A welding positioner stands on two parallel legs, which carry its side walls and reach forward under the load. Design one leg; 120 are needed a year.

Datum: x forward from the tilt axis, y out from the machine's centre plane, z up from the tops of the foot pads.

- It rests on three pads, each 235 long, centred at x = -1032, -378 and 433 and spanning y = 425 to 595.
- A 20 mm wall stands on it at z = 160, from x = -1095 to -335 and y = 535 to 555.
- Two cross members, 120 wide and 160 high, butt against its inner side at y = 450, centred at x = -1035 and -385.
- With the full load set toward this side, the front pad pushes up with 20 kN.
- Tilted work hangs lowest over the front end, so height is unwelcome beyond x = 240.
- Nothing on it is ever taken apart; the machine works indoors.

The front pad's 20 kN acts 768 mm ahead of the wall's end, so the leg must bear 15.4 kN m there. S235 box section, 120 × 160 × 8, has a section modulus of about 182,000 mm³ and sees 85 MPa. It also resists the twist from a wall that stands 35 mm off its centre, which an open channel would do poorly.

The height of 160 brings the top level with the wall's foot and the cross members. The width of 120 puts the outer side at y = 570, leaving 5 mm of flat outside the wall before the corner radius starts.

The leg is sawn 1580 mm long, from x = -1095 to 485. From x = 243 the top is milled away at 17.5 degrees, down to about 84 mm at the toe. That gives hanging work 76 mm more room there, where the bending has nearly died out. The cut leaves the nose open, to be closed by plates.

The model, in build123d:

```python
"""Leg. x is as in the brief; y and z run from the middle of the section, which lies at y = 510 and z = 80 there."""

import math
from functools import cache
from build123d import *

LEG_W, LEG_H, LEG_WALL, LEG_R = 120, 160, 8, 10
REAR_X, NOSE_X, TOE_X = -1095, 243, 485
NOSE_ANGLE = 17.5
CUT = Mode.SUBTRACT
NOSE_DROP = math.tan(math.radians(NOSE_ANGLE))


def box_section(plane):
    with BuildSketch(plane) as section:
        RectangleRounded(LEG_W, LEG_H, LEG_R)
        RectangleRounded(LEG_W - 2 * LEG_WALL, LEG_H - 2 * LEG_WALL, LEG_R - LEG_WALL, mode=CUT)
    return section.sketch


@cache
def make_leg():
    with BuildPart() as leg:
        extrude(box_section(Plane.YZ.offset(REAR_X)), TOE_X - REAR_X)
        with BuildSketch(Plane.XZ):
            Polygon((NOSE_X, LEG_H / 2), (TOE_X, LEG_H / 2 - (TOE_X - NOSE_X) * NOSE_DROP), (TOE_X, LEG_H / 2), align=None)
        extrude(amount=LEG_W, both=True, mode=CUT)
    return leg.part


result = make_leg()
```
